This block guides four finger screws in a prosthetic palm and carries the knuckles. Datum: centre of its underside; y to the back, z up.

- Spindles at x = ±10, ±30. Each pushes a 10 mm thrust bearing up against z = 10.6: 340 N in use, 760 N once.
- Nuts, 7.95 across and 12 long, slide between z = 14.9 and 36. A 5 mm lug reaches y = -8.8 and must not turn; its link rises in front.
- Five knuckle brackets, 27 deep, stand at z = 35.5: 9 wide at x = 0, ±20; 6.5 wide at ±38.75. M2.5 threads at y = ±10.3.
- Motor carrier below: M3 at x = 0, ±20, y = 2; dowels 2.5 at (±20, -3.5).
- Frame behind, at y = 6.5: M3 at x = ±20, z = 10 and 28.
- Shell screws, M2: x = ±36.8, z = 27.5.
- Set screws reached from behind, z = 4.7.

Light; greased. 100 a year.

Each bearing seat must line up with its nut's bore, so both are cut from below in one set-up, in one milled block of 6061. Anodising protects the bores from the sliding nuts.

Each spindle has a 10.05 mm seat, 10.6 deep, and an 8 mm bore from there to the top. The 10 mm bearing rests on 28 mm² of the shoulder between them, so 760 N gives 27 MPa. The nut stays inside its bore over the whole stroke. A 5.2 mm slot in front lets lug and link through and stops the nut turning.

The body is 13 thick, which leaves 1.5 mm behind the bearings and 2.5 behind the nuts. A flange of 84 x 27 x 3 carries the brackets. They stand in grooves 0.5 deep that locate them, and countersunk screws hold them from below.

Windows 8 wide between the bores take out weight and leave 2 mm of wall beside each nut. Holes of 2.4 mm at the back admit the key for the set screws.

CAD program (CadQuery, mm):

```python
"""Chassis. Four nut guides and bearing seats under the flange that carries the brackets. Its underside lies at z = 123 here, which is the brief's z = 0."""

import cadquery as cq

PITCH = 20
INNER_Z, OUTER_Z = 172, 168  # knuckle heights
FINGERS = {"index": (-1.5 * PITCH, OUTER_Z, 40), "middle": (-0.5 * PITCH, INNER_Z, 40), "ring": (0.5 * PITCH, INNER_Z, 40), "little": (1.5 * PITCH, OUTER_Z, 37)}  # x, z, first segment
LINK_PIN = 2.5
LINK_SEAT = LINK_PIN - 0.04
REAMED = 0.02  # a reamed dowel hole is this much wider than LINK_SEAT
THRUST_D = 10
THRUST_T = 4
SHIM_T = 0.2  # a shim over the spindle's upper thrust bearing, picked for the spindle's end play
HUB_TOP = 9.4
HUB_SCREW_Z = 7.7
KEY_HOLE = 2.4
RACE_TOP = HUB_TOP + THRUST_T + SHIM_T
GUIDE_D = 8
GUIDE_Z = 14.5
MOTOR_Z = 120
CRADLE_T = 3
CHASSIS_Z, FLANGE_Z, CHASSIS_TOP, SEAT_Z = MOTOR_Z + CRADLE_T, 156, 159, 158.5
CHASSIS_W, CHASSIS_T, EARS_W, EARS_Z = 73, 13, 78, 146
HAND_W, FLANGE_T, FLANGE_R = 84, 27, 3
SLOT_W, SLOT_Y = 5.2, -12.2  # way of the nut's lug and the drag link
WINDOWS = [(-PITCH, 142, 9), (0, 141.5, 20), (PITCH, 142, 9)]  # x, z, height
WINDOW_W = 8
WINDOW_R = 3.2
INNER_W, OUTER_W = 9, 6.5
SEAT_W = INNER_W + 0.1  # of a bracket's seat
OUTER_X = (HAND_W - OUTER_W) / 2
BRACKETS_X = (-PITCH, 0, PITCH)
BRACKET_SCREW_Y = 10.3
BRACKET_SCREWS = [(x, y) for x in (-OUTER_X, *BRACKETS_X, OUTER_X) for y in (-BRACKET_SCREW_Y, BRACKET_SCREW_Y)]
CRADLE_TAP = 5.8
SPINE_TAP = 7.5
RACE_BORE, LEAD_IN = THRUST_D + 0.05, 0.4
SHELL_SCREW_X, SHELL_SCREW_Z = 36.8, 150.5
SPINE_SCREWS = [(x, z) for x in (-PITCH, PITCH) for z in (133, 151)]
CRADLE_SCREWS, CRADLE_DOWELS = [(x, 2) for x in BRACKETS_X], [(x, -3.5) for x in (-PITCH, PITCH)]
DOWEL_DEPTH = 4.5
PITCHES = {1.6: 0.35, 2: 0.4, 2.5: 0.45, 3: 0.5}  # ISO metric coarse


def turned(*profile):
    """A solid of revolution about z, from (diameter, z) points."""
    return cq.Workplane("XZ").polyline([(d / 2, z) for d, z in profile]).close().revolve(360, (0, 0, 0), (0, 1, 0))


def drilled(d, depth):
    """Depth of the core hole under a thread."""
    return round(depth + 1.7 * PITCHES[d], 1)


def tapped(d, depth):
    """A blind tapped hole along z, with its core hole and the drill's point."""
    core, deep = d - PITCHES[d], drilled(d, depth)
    return turned((0, -1), (d, -1), (d, depth), (core, depth), (core, deep), (0, deep + 0.3 * core))


def blind_bore(d, depth):
    """A reamed hole along z, with its drill's point."""
    core = round(d - 0.2, 1)
    return turned((0, 0), (d, 0), (d, depth), (core, depth), (core, depth + 0.5), (0, depth + 0.5 + 0.18 * core))


def sunk_sizes(d):
    """Clearance hole and countersink for an ISO 10642 screw."""
    return round(d + (0.4 if d > 2 else 0.3), 2), round(2.24 * d + 0.1, 2)


def guide_slot(x):
    """Leads a nut's lug and its drag link."""
    return (
        cq.Workplane("XY", origin=(x, SLOT_Y + (1 - SLOT_Y) / 2, floor))
        .rect(SLOT_W, 1 - SLOT_Y)
        .extrude(CHASSIS_TOP - floor)
        .edges("|Z")
        .fillet(2.55)
    )


floor, seat, half = MOTOR_Z + GUIDE_Z, MOTOR_Z + RACE_TOP, CHASSIS_T / 2

chassis = cq.Workplane("XY", origin=(0, 0, CHASSIS_Z)).rect(CHASSIS_W, CHASSIS_T).extrude(FLANGE_Z - CHASSIS_Z)
ears = cq.Workplane("XY", origin=(0, 0, EARS_Z)).rect(EARS_W, CHASSIS_T).extrude(FLANGE_Z - EARS_Z)
flange = (
    cq.Workplane("XY", origin=(0, 0, FLANGE_Z))
    .rect(HAND_W, FLANGE_T)
    .extrude(CHASSIS_TOP - FLANGE_Z)
    .edges("|Z")
    .fillet(FLANGE_R)
)
chassis = chassis.union(ears).union(flange)

# seats that locate the brackets
seats = (
    cq.Workplane("XY", origin=(0, 0, SEAT_Z))
    .pushPoints([(x, 0) for x in (-2 * PITCH, *BRACKETS_X, 2 * PITCH)])
    .rect(SEAT_W, FLANGE_T + 2)
    .extrude(2)
)
chassis = chassis.cut(seats)

guide = turned((0, CHASSIS_Z), (RACE_BORE + 2 * LEAD_IN, CHASSIS_Z), (RACE_BORE, CHASSIS_Z + LEAD_IN), (RACE_BORE, seat), (GUIDE_D, seat),
               (GUIDE_D, CHASSIS_TOP - LEAD_IN), (GUIDE_D + 2 * LEAD_IN, CHASSIS_TOP), (0, CHASSIS_TOP))
for x, _, _ in FINGERS.values():
    key_hole = cq.Workplane("XZ", origin=(x, 0, MOTOR_Z + HUB_SCREW_Z)).circle(KEY_HOLE / 2).extrude(-half)
    chassis = chassis.cut(guide.translate((x, 0, 0))).cut(key_hole).cut(guide_slot(x))

for x, z, height in WINDOWS:
    window = (
        cq.Workplane("XZ", origin=(x, 0, z))
        .rect(WINDOW_W, height)
        .extrude(half, both=True)
        .edges("|Y")
        .fillet(WINDOW_R)
    )
    chassis = chassis.cut(window)
shell_holes = (
    cq.Workplane("XZ")
    .pushPoints([(-SHELL_SCREW_X, SHELL_SCREW_Z), (SHELL_SCREW_X, SHELL_SCREW_Z)])
    .circle(2 / 2)
    .extrude(half, both=True)
)
chassis = chassis.cut(shell_holes)

hole, head = sunk_sizes(2.5)
under_flange = cq.Workplane(cq.Plane((0, 0, FLANGE_Z), (1, 0, 0), (0, 0, -1)))
chassis = chassis.copyWorkplane(under_flange).pushPoints(BRACKET_SCREWS).cskHole(hole, head, 90, depth=4)

spine_tap = tapped(3, SPINE_TAP).rotate((0, 0, 0), (1, 0, 0), 90)  # points along -y
for x, z in SPINE_SCREWS:
    chassis = chassis.cut(spine_tap.translate((x, half, z)))
for x, y in CRADLE_SCREWS:
    chassis = chassis.cut(tapped(3, CRADLE_TAP).translate((x, y, CHASSIS_Z)))
for x, y in CRADLE_DOWELS:
    chassis = chassis.cut(blind_bore(LINK_SEAT + REAMED, DOWEL_DEPTH).translate((x, y, CHASSIS_Z)))

result = chassis
```
